Current enters and leaves each pole of a three-pole knife switch through a terminal that joins the fixed knife inside the case to a busbar outside. Six are needed per switch, one switch per product, 3,000 terminals a year.

Measured outwards from the crossbar's axis, in mm:

- Knife: 6 thick, on the centreline. Up to 36 it stands through the terminal's thickness; from 36 to 47 it lies against one face.
- Arc chute: 34 wide, stands on the other face up to 45.8.
- Case: inner pocket 34.4 wide from 30.8; end wall from 48 to 51 with an opening 30.4 × 5.
- Busbar: 30 × 5, on the front face, ending 14 from an M10 bolt at 78. The bolt comes from the front at 30 N m. Its nut has a 14.1 knurl and sits behind.
- At the opposite end of the pole, knife and chute change faces.
- Poles are 45 apart and need 8 of air.
- Current: 300 A continuous.

This is a flat strap, laser cut from 5 mm copper. With no bend and no front or back, the same piece serves both ends of a pole. At 30 mm wide it carries 300 / (30 × 5) = 2.0 A/mm².

Inside the case it widens to a 34 mm head. That is 1.8 mm a side more than the opening, so a pull on the busbar cannot draw it out, and both sides of the arc chute have something to stand on. Neighbouring heads stay 45 − 34 = 11 mm apart.

A slot 6.1 mm wide and 5 mm deep takes the knife, with 0.05 mm a side for silver braze. The strap is silvered after brazing.

The 14 mm hole is reamed for the nut's knurl, so nobody has to hold a nut behind the switch. If the strap alone resisted the bolt's torque, it would see 30,000 / (5 × 30² / 6) = 40 MPa beside the case.

CAD program (CadQuery, mm):

```python
"""Terminal 400."""

import cadquery as cq

PLAY = 0.2
HALF_H = 92
ROOM_Y = 48
BAR_W = 30
BOLT, BOLT_Y = 10, 78
ARC_W = 31
BAR_T, HEAD_Y = 5, 31  # a terminal's head is trapped in the case
KNIFE_T = 6
KNIFE_TENON = 5
BRAZE_GAP = 0.05
CHEEK_T = 1.5
PRESS_NUT = {8: (10.5, 12.7, 5.5), 10: (14, 17.4, 7.5)}  # hole, body, height


def head_w():
    """Width of a terminal's head, and of the arc chute that stands on it."""
    return ARC_W + 2 * CHEEK_T


def terminal():
    """Its head is slotted for the knife."""
    neck, slot = ROOM_Y - PLAY, KNIFE_T + 2 * BRAZE_GAP
    centered = (True, False, True)
    head = (
        cq.Workplane("XY", origin=(0, HEAD_Y, 0))
        .box(head_w(), neck - HEAD_Y, BAR_T, centered=centered)
        .edges("|Z")
        .fillet(1)
    )
    bar = (
        cq.Workplane("XY", origin=(0, neck, 0))
        .box(BAR_W, HALF_H - neck, BAR_T, centered=centered)
        .edges("|Z and >Y")
        .fillet(2)
    )
    knife_slot = cq.Workplane("XY", origin=(0, HEAD_Y, 0)).box(slot, KNIFE_TENON, BAR_T, centered=centered)
    return (
        head.union(bar)
        .cut(knife_slot)
        .faces(">Z")
        .workplane(origin=(0, BOLT_Y, 0))
        .hole(PRESS_NUT[BOLT][0])
    )


result = terminal()
```
